Inside a folded sheet-steel beam, each of the four rear wheel arms turns on a 16 mm pin. The beam's walls are too thin to bear it, so a bracket is needed at each pin end. Measured from the pivot on the beam's middle plane (y outward, z up):

- the wall's inner face is at y = 85.3, and the roof's underside at z = 71;
- 9 mm holes wait in the wall at x = +/-22, z = 0, and in the roof at x = +/-12.5, y = 60;
- the arm's end turns against the bracket and reaches y = 76.6; it needs a little end play;
- in some places an M10 bolt passes the wall at x = 0, z = 40.7.

The pin end pushes with up to 4.5 kN when a wheel hits a kerb. A spanner has little room inside once the arm is in. One design should serve every place. 3,200 a year.

With holes waiting in wall and roof, an angle that screws to both is the natural shape: it can't rock about either row of screws. It is laser cut from 7.94 mm S235 and folded once, with an inside radius of 12.

The thickness does three jobs. It bears the pin at 4,500 / (16 x 7.94) = 35 MPa. It gives M8 threads about one diameter of length, so all four screws go in from outside and need no nuts in the beam. And it leaves 0.8 mm between bracket and arm.

The upright is 64 wide at the pin, to take the two side screws, and narrows to 43 at the roof. Holes are drilled and tapped in a jig after folding, because the bend would shift them. Every bracket gets the 11 mm hole for the M10 bolt, so one piece fits all places.

CAD program (OpenSCAD, mm):

```openscad
/* Hanger. */

$fn = 96;
eps = 0.01;

MEDIUM = 2.66;
DISC = 7.94;
SIDES = [-1, 1];  // right, left
BELT = 10;
RIB_H = 20;
WHEEL_R = 90;
WHEEL_Z = RIB_H + BELT + WHEEL_R;
ARM = 205;
ARM_ANGLE = 48;  // below the horizontal
PIVOT_Z = WHEEL_Z + ARM * sin(ARM_ANGLE);
PIN_D = 16;
BEAM_TOP = 346;
BEAM_Y = 88;
BEAM_IN = BEAM_Y - MEDIUM;
BEAM_UNDER = BEAM_TOP - MEDIUM;
HANGER_SCREW_X = 22;
HANGER_TOP_X = 12.5;
HANGER_TOP_Y = 60;
EAR_BOLT_Z = 313;

height = BEAM_UNDER - PIVOT_Z;
ear_bolt = true;

foot = HANGER_SCREW_X + 10;
head = HANGER_TOP_X + 9;
toe = BEAM_IN - 43.5;
bottom = -16;
bend_r = 12;    // inside the bend
corner_r = 12;

// Everything below and behind one skin of the sheet, seen from the side (y, z)
module under_skin(depth, over) {
    r = bend_r + DISC - depth;
    hull() {
        translate([BEAM_IN - DISC - bend_r, height - DISC - bend_r]) circle(r);
        polygon([
            [toe - over, height - depth],
            [toe - over, bottom - eps - over],
            [BEAM_IN - depth, bottom - eps - over]
        ]);
    }
}

// Sheet bent from the upright panel to the top panel
module folded() {
    rotate([90, 0, 90])
        linear_extrude(2 * foot + 2 * eps, center = true)
            difference() {
                under_skin(0, 0);
                under_skin(DISC, 1);
            }
}

// Upright panel from the front (x, z): wide foot, narrow head
module outline() {
    hull() {
        for (s = SIDES)
            translate([s * (foot - corner_r), bottom + corner_r]) circle(corner_r);
        polygon([[-foot, 8], [foot, 8], [head, 22], [-head, 22]]);
    }
    translate([-head, 0]) square([2 * head, height + 1]);
}

// Waste outside the rounded corners of the toe
module toe_corners() {
    for (s = SIDES)
        translate([s * (head - corner_r), toe + corner_r, height - DISC - 1])
            linear_extrude(DISC + 2)
                difference() {
                    translate([s > 0 ? 0 : -corner_r - 1, -corner_r - 1])
                        square(corner_r + 1);
                    circle(corner_r);
                }
}

// Hole through the upright panel
module upright_hole(x, z, r) {
    translate([x, BEAM_IN + eps, z])
        rotate([90, 0, 0]) cylinder(h = DISC + 2 * eps, r = r);
}

difference() {
    intersection() {
        folded();
        translate([0, BEAM_IN + 1, 0])
            rotate([90, 0, 0]) linear_extrude(BEAM_IN - toe + 2) outline();
    }
    toe_corners();

    upright_hole(0, 0, PIN_D / 2 + 0.1);
    for (s = SIDES)
        upright_hole(s * HANGER_SCREW_X, 0, 4);  // M8
    if (ear_bolt)
        upright_hole(0, EAR_BOLT_Z - PIVOT_Z, 5.5);

    for (s = SIDES)
        translate([s * HANGER_TOP_X, HANGER_TOP_Y, height - DISC - eps])
            cylinder(h = DISC + 2 * eps, r = 4);  // M8
}
```
